The lower skin of a drone's right outer wing is polycarbonate, 0.5 thick, and too limp by itself. Design a lining that stiffens it; 150 a year.

Datum: x outward from the panel's root, y aft from the aircraft's nose, z from the chord plane, in mm. At x 48 the skin's outside lies at z -7 (y 512), -8 (y 550) and -7 (y 620); at x 902 at -4.4 (y 506), -5.3 (y 530) and -4.9 (y 573), straight in between. The leading edge runs from y 486 to 490, with tape behind it for 10 mm. A web closes the rear from x 242 to 848, its front on the line from y 690 (at x 48) to 597 (at x 902).

Ribs follow the lining's inner face, up to 227 apart. The spar's underside is at z -2 out to x 200, and higher beyond. An 8 mm lock pin runs out from the root at y 632 and ends at x 57, where its underside is down to z -2.5. A servo frame, 61.8 by 42.8, passes through at x 295, y 595, turned 6.2° to follow the hinge. Air pressure reaches 1 kPa.

A bare 0.5 mm sheet has almost no bending stiffness. Across a 110 mm bay, 1 kPa would make it bulge like a membrane and spoil the wing's curve. Depth is what helps, and foam gives depth for very little weight. With 3.4 mm of foam bonded on, and a foam modulus of about 75 MPa assumed, sheet and foam together are some 40 times as stiff.

The foam is pressed to the skin's curve, so it lies against the skin with a 0.05 glue line and doesn't spring the thin sheet out of shape. At 3.4 mm it still clears the spar by more than 1.5 mm, but the end of the lock pin by only 0.2, so it can't be thicker there.

It runs from x 48 to 902. The front edge stays 13 behind the leading edge, clear of the tape, and the rear edge stops 0.5 short of the web. Beyond the web's ends it keeps to the same line, though the skin runs on to the trailing edge, 53 behind the foam. That strip stays bare and limp: inboard of x 238 and outboard of x 858, the foam must run on to 34 ahead of the trailing edge. The servo opening is 62.1 by 43.1, turned with the frame. Outer corners are rounded to 3 mm, so that they don't crumble.

CAD program (CadQuery, mm):

```python
"""Right lower core. Here x runs toward the left wing, so the part lies at negative x: the brief's x with its sign changed."""

import math
import cadquery as cq

PLATE = 1.5
SEAM = 0.085  # half the glue line between two rims
PLAY = 0.1
LOWER = (((0.002, 0.024), (0.07, 0.036)), 0.05)
SKIN = 0.5
EDGE = 1.5
CORE, CORE_BOND, CORE_NOSE = 3.4, 0.05, 13  # foam under the skins, and how far it stays from the leading edge
PANEL_LENGTH = 915
LEAD = (486, 490)
TRAIL = (748, 648)
CORE_SPAN = (48, 902)
AILERON_MIDDLE, AILERON_HORN = 545, -265
FLAP_CHORD = 50
WEB_GAP = 1
PUSHROD = 66
SERVO_FRAME = (62, 43)
SERVO_AHEAD = 4.5
SERVO_BESIDE = 21.5
SWEEP = math.degrees(math.atan2(TRAIL[1] - TRAIL[0], PANEL_LENGTH))


def bezier(points, t):
    n = len(points) - 1
    return sum(math.comb(n, k) * t ** k * (1 - t) ** (n - k) * p for k, p in enumerate(points))


def inset(points, wall):
    """The points of the Bezier curve that runs a wall further to the right."""
    outer, last = [complex(*p) for p in points], len(points) - 1
    tangents = [bezier([b - a for a, b in zip(outer, outer[1:])], k / last) for k in range(last + 1)]
    shifts = [0j] * len(points)
    for k, tangent in list(enumerate(tangents)) * 12:
        normal = -1j * tangent / abs(tangent)
        shifts[k] += normal * (wall - (bezier(shifts, k / last) / normal).real)
    return [((p + s).real, (p + s).imag) for p, s in zip(outer, shifts)]


def split(points, t):
    """The points of a Bezier curve's part after t."""
    return [tuple(bezier([p[j] for p in points[k:]], t) for j in (0, 1)) for k in range(len(points))]


def edges_at(x):
    t = x / PANEL_LENGTH
    return LEAD[0] + t * (LEAD[1] - LEAD[0]), TRAIL[0] + t * (TRAIL[1] - TRAIL[0])


def profile(lead, trail):
    """The five points of the lower section's curve, with its depth counted positive."""
    (nose, slope), chord = LOWER, trail - lead
    points = [(0, SEAM), *((u * chord, v * chord) for u, v in nose), *((u * chord, EDGE + slope * chord * (1 - u)) for u in (0.38, 0.72))]
    return [(lead + u, v) for u, v in points]


def lining(x, depth):
    """All of a section that lies deeper than so far under the lower skin; ahead of the core it runs out level."""
    lead, trail = edges_at(x)
    curve = inset(split(profile(lead, trail), 0.14), depth)
    slope = LOWER[1]
    return (
        cq.Workplane("YZ", origin=(x, 0, 0))
        .bezier([(y, -z) for y, z in curve])
        .lineTo(trail + 60, -(EDGE - 60 * slope - depth * math.hypot(1, slope)))
        .lineTo(trail + 60, 70)
        .lineTo(lead - 80, 70)
        .lineTo(lead - 80, -curve[0][1])
        .close()
        .val()
    )


def lining_body(depth):
    return cq.Solid.makeLoft([lining(x, depth) for x in (CORE_SPAN[0] - 30, CORE_SPAN[1] + 30)], True)


def web_y(x):
    """The front of the web that closes a panel ahead of its flap."""
    return edges_at(x)[1] - FLAP_CHORD - (PLATE + WEB_GAP) / math.cos(math.radians(SWEEP))


def core_ends(x):
    """Its front and its rear edge, which stays ahead of a flap's web."""
    return edges_at(x)[0] + CORE_NOSE, web_y(x) - 0.5


CORE_FACES = SKIN + CORE_BOND, SKIN + CORE_BOND + CORE

x0, x1 = CORE_SPAN
outline = (
    cq.Workplane("XY")
    .polyline([(x, core_ends(x)[end]) for x, end in ((x0, 0), (x1, 0), (x1, 1), (x0, 1))])
    .close()
    .extrude(30, both=True)
    .edges("|Z")
    .fillet(3)
)

# x along the hinge line
servo_bay = (
    cq.Workplane("XY", origin=(AILERON_MIDDLE, edges_at(AILERON_MIDDLE)[1] - FLAP_CHORD, 0))
    .transformed(rotate=(0, 0, SWEEP))
    .center(AILERON_HORN + SERVO_BESIDE, -PUSHROD - SERVO_AHEAD)
    .rect(SERVO_FRAME[0] + PLAY, SERVO_FRAME[1] + PLAY)
    .extrude(40, both=True)
    .edges("|Z")
    .fillet(4)
)

# Rigid foam, pressed to the shape of its skin and bonded to it under vacuum.
foam_core = (
    outline.cut(servo_bay)
    .intersect(cq.Workplane(obj=lining_body(CORE_FACES[0])))
    .cut(cq.Workplane(obj=lining_body(CORE_FACES[1])))
)

result = foam_core.mirror("YZ")
```
